- Front of a robot cabinet's lowest drawer; it also carries the main switch, a lamp and the charging socket.
- Datum: middle of the front's lower edge, in its face; y runs into the drawer.
- Opening: x = ±323, from z = -3 to the next front at z = 170. The cabinet's frame stands 25 mm proud of the face.
- Drawer box behind: flanges at x = ±290 to ±310, and a lip from z = 10 to 21, both flat against the front.
- Pull: three 4 mm rivets at x = -300, 0 and 300, z = 149. Load 150 N outward.
- Lamp, 8 mm bush; switch, 12 mm bush, case 29 mm wide; socket, 12 mm. All lie between x = 229 and 308, below z = 130.
- A cable cover is lowered into the box close behind the front, between x = 203 and 283, then moved 25 mm outward.
- One M4 screw at x = -30, z = 76.
- Wiped daily; 20 a year.

A single bent sheet of 0.8 mm DC01 makes the face and its stiffening. It is laser-cut, spot-welded to the box and powder-coated.

The face is 640 mm wide and 162 mm high, which leaves 3 mm at each side and 8 mm to the front above. At the bottom the sheet steps forward 22 mm as a ledge and drops 8 mm. The fold stiffens the lower edge and still ends 3 mm behind the cabinet's frame. At the top a 10 mm flange turns inward.

That flange would stop the cable cover on its way down, so it is cut away from x = 200 to the edge.

Lamp, switch and socket stand in one column at x = 255, at heights of 111, 81 and 35 mm. The switch's case then reaches from 240.5 to 269.5, inside the covered strip. Each hole has 0.2 mm of play.

The pull's load comes to 50 N a rivet, and the outer two sit over the box's flanges.

The model, in build123d:

```python
"""Panel drawer front."""

import math
from itertools import pairwise
from build123d import *

WALL = 0.8
PITCHES = (85, 85, 85, 85, 85, 170, 170)
DRAWER_GAP = 8
DEEP = PITCHES[-1] - DRAWER_GAP
FRONT_W, LEDGE, LEDGE_LIP, FRONT_FLANGE = 640, 22, 8, 10
PULL_RIVETS, PULL_RIVET_DROP = (-300, 0, 300), 13  # the outer two go through the box's flanges too
DUCT_X = 228
DUCT_SHIFT = 25
PANEL_X, LAMP_Z, SWITCH_Z, SOCKET_Z, PANEL_STUD = 255, 111, 81, 35, (-30, 76)  # on drawer 7
CLEAR = {3: 3.4, 4: 4.5, 5: 5.5, 6: 6.6, 8: 9}
RIVET_HOLE = 4.1


def bend_radius(t):
    return max(t, 1)


def bend_zone(t):
    """How far a right-angled bend reaches in from its outside faces."""
    return bend_radius(t) + t


def folded(corners, t, radii=None):
    """The section of a bent sheet: one face runs through the corners, the metal lies to its left. radii: inside, one a bend."""
    points = [Vector(*p) for p in corners]
    ways = [(b - a).normalized() for a, b in pairwise(points)]
    left = lambda way: Vector(-way.Y, way.X)
    edges = [Edge.make_line(p, p + left(way) * t) for p, way in ((points[0], ways[0]), (points[-1], ways[-1]))]
    for shift in (0, t):
        here = points[0] + left(ways[0]) * shift
        for corner, (a, b), r in zip(points[1:], pairwise(ways), radii or [bend_radius(t)] * len(ways)):
            turn = math.atan2(a.cross(b).Z, a.dot(b))
            run = (r + t * (turn > 0)) * math.tan(abs(turn) / 2)
            start, end = corner - a * run + left(a) * shift, corner + b * run + left(b) * shift
            if (start - here).length > 1e-6:
                edges.append(Edge.make_line(here, start))
            edges.append(Edge.make_tangent_arc(start, a, end))
            here = end
        edges.append(Edge.make_line(here, points[-1] + left(ways[-1]) * shift))
    return Face(Wire.combine(edges)[0])


def pierce(plane, spots, d, depth=3):
    """Round holes at the spots of a plane, through all that lies within depth of it."""
    with Locations(plane), Locations(*spots):
        Hole(d / 2, depth)


def drawer_front(height):
    with BuildPart() as front:
        with BuildSketch(Plane.YZ):
            add(folded([(FRONT_FLANGE, height), (0, height), (0, LEDGE_LIP), (-LEDGE, LEDGE_LIP), (-LEDGE, 0)], WALL))
        extrude(amount=FRONT_W / 2, both=True)
        pierce(Plane.XZ, [(x, height - PULL_RIVET_DROP) for x in PULL_RIVETS], RIVET_HOLE)
    return front.part


with BuildPart() as front:
    add(drawer_front(DEEP))
    pierce(Plane.XZ, [(PANEL_X, LAMP_Z)], 8.2)
    pierce(Plane.XZ, [(PANEL_X, SWITCH_Z), (PANEL_X, SOCKET_Z)], 12.2)
    pierce(Plane.XZ, [PANEL_STUD], CLEAR[4])
    with Locations((DUCT_X - DUCT_SHIFT - 3, 0, DEEP - bend_zone(WALL))):  # the duct's way in, behind the pull
        Box(FRONT_W / 2, 2 * FRONT_FLANGE + 1, 2 * bend_zone(WALL), align=(Align.MIN, Align.CENTER, Align.MIN), mode=Mode.SUBTRACT)

result = front.part
```
